Parts dropped into a vacuum chamber fall straight into the pump below, whose blades run at 339 m/s. Design the guard that stops anything from an M3 nut upward (5.5 mm across flats, 2.4 mm thick) while letting as much gas through as possible. It lies in a 153 mm bore on a ledge that closes to 150 mm, and a spring ring of 1.5 mm wire holds it down from above, in a groove that starts 0.38 mm over the ledge. Users lift it out to clean it. It sees high vacuum and bakes at 100 °C, and nobody leans on it. We make 400 pumps a year with one each.

Every bit of metal here costs pumping speed, so the webs are narrow. The holes, 3.2 mm across, stop the M3 nut with plenty to spare, and smaller nuts too. Set in a triangular pattern at 3.6 mm pitch, they leave 0.4 mm webs and an open share of 0.907 × (3.2 / 3.6)² = 72%.

The sheet is 304, 0.38 mm thick, just under the web's width, so a laser can cut the webs cleanly, and it fills the height below the ring's groove. About 1,500 holes are a fair laser job at this volume and need no tool. Electropolishing takes off the burrs.

The disc is 152.6 mm across, 0.2 mm clear of the bore on each side. The holes stop inside the 150 mm ledge, so a plain rim rests on it.

CAD program (CadQuery, mm):

```python
"""Screen."""

from math import hypot, radians, sin
import cadquery as cq

SCREEN_D = 152.6
SCREEN_T = 0.38
SCREEN_LEDGE = 150
MESH_PITCH = 3.6
MESH_WEB = 0.4


def mesh_holes():
    rows = range(-25, 26)
    grid = [((i + j % 2 / 2) * MESH_PITCH, j * MESH_PITCH * sin(radians(60))) for j in rows for i in rows]
    return [spot for spot in grid if hypot(*spot) < (SCREEN_LEDGE - MESH_PITCH) / 2]


up = cq.Vector(0, 0, 1)
rim = cq.Wire.makeCircle(SCREEN_D / 2, cq.Vector(0, 0, 0), up)
cells = [cq.Wire.makeCircle((MESH_PITCH - MESH_WEB) / 2, cq.Vector(x, y, 0), up) for x, y in mesh_holes()]
screen = cq.Solid.extrudeLinear(cq.Face.makeFromWires(rim, cells), up * SCREEN_T)

result = cq.Workplane(obj=screen)
```
